A square steel rod, 9.5 mm across, slides upright in front of a switch's frame plate and belongs to the door interlock. Please design what guides it. Datum: the lower of two M5 tapped holes in the plate, which are 55 mm apart, one above the other.

The rod's axis stands 31.4 mm off the plate, straight in front of the holes. It moves from 1 mm below its rest place to 20 mm above. The door, lifted off by hand, takes it up. Cross pins of 4 mm in the rod stop it: one centred 67 mm below the datum, one 91 mm above. A third, 4.1 mm below the datum, sits over a 1 mm washer and a spring of 17.5 mm diameter, 36 mm long at rest, which pushes the rod up with 27 N and needs a seat. The cover next to it lies 45 mm in front of the plate. 1,500 a year, indoors.

Two guides in line, a spring seat and two stops can all come from one strip bent into a U. The web screws to the plate through two 5.5 mm holes, and each leg has a 9.8 mm square hole for the rod, which also keeps it from turning.

The pins place the legs. The lower leg's underside lies 45 mm below the datum, so its pin arrives after 20 mm. The upper leg's top lies 88 mm above, which leaves 1 mm downwards. The spring stands on the lower leg. The legs are 43 mm long, inside the 45 mm, and 24 mm wide to seat the spring.

I use 3 mm S235 sheet, lasered, bent at 3 mm radius and zinc plated. Under the spring's 29 N at its shortest, 25.4 mm out from the bend, a leg sees 20 MPa. A hard tug against the upper stop sets the thickness: the door is lifted off by hand, and a hand can pull 200 N. In 1.9 mm DC01, bent at 2 mm radius, that would make 381 MPa and bend the leg. In 3 mm S235 the leg sees 141 MPa and the web, at the lower screw's hole, 215 MPa, both under the yield of 235 MPa. The web is the weak spot: much more than 200 N would bend it. The pins fix the legs' outer faces, so the thicker leg takes 1.1 mm from the spring. At rest it is 34.9 mm long instead of 36 mm and pushes with 28 N, 1 N harder, which does no harm.

The model, in OpenSCAD:

```openscad
// Rod bracket. The origin lies on the plate's face, 30 mm above the datum;
// y points up and z away from the plate.

$fn = 96;

SHEET = 3;  // S235; a 200 N pull on the door would bend 1.9 mm DC01
PLATE = 3.42;
FRONT_T = 4.76;
CLEAR_5 = 5.5;
NOSE_Y = 348;
STUD_L = 30;
PILLAR_L = 87;
BLACK_Y = -NOSE_Y;
REAR_Y = BLACK_Y - PLATE - STUD_L;
FRONT_Y = REAR_Y - PLATE - PILLAR_L;
DECK_Y = FRONT_Y - FRONT_T;
ROD_W = 9.525;
ROD_Y = -508;
BRACKET_W = 24;
BRACKET_Z = [-75, 58];
BRACKET_L = 43;
BRACKET_R = 3;
BRACKET_SCREWS = [-30, 25];

ROD_HOLE = ROD_W + 0.3;

low = BRACKET_Z[0];
high = BRACKET_Z[1];
outer = BRACKET_R + SHEET;
eps = 0.1;

// A rectangle standing on y = 0, with its two lower corners rounded.
module outline(left, right, height, radius) {
    hull() {
        for (x = [left + radius, right - radius])
            translate([x, radius]) circle(radius);
        translate([left, radius]) square([right - left, height - radius]);
    }
}

module section() {
    difference() {
        outline(low, high, BRACKET_L, outer);
        translate([0, SHEET])
            outline(low + SHEET, high - SHEET, BRACKET_L, BRACKET_R);
    }
}

difference() {
    rotate([90, 0, 90])
        linear_extrude(BRACKET_W, center = true) section();

    translate([0, 0, DECK_Y - ROD_Y])
        cube([ROD_HOLE, 200, ROD_HOLE], center = true);

    for (y = BRACKET_SCREWS)
        translate([0, y, -eps])
            cylinder(d = CLEAR_5, h = SHEET + 2 * eps);
}
```
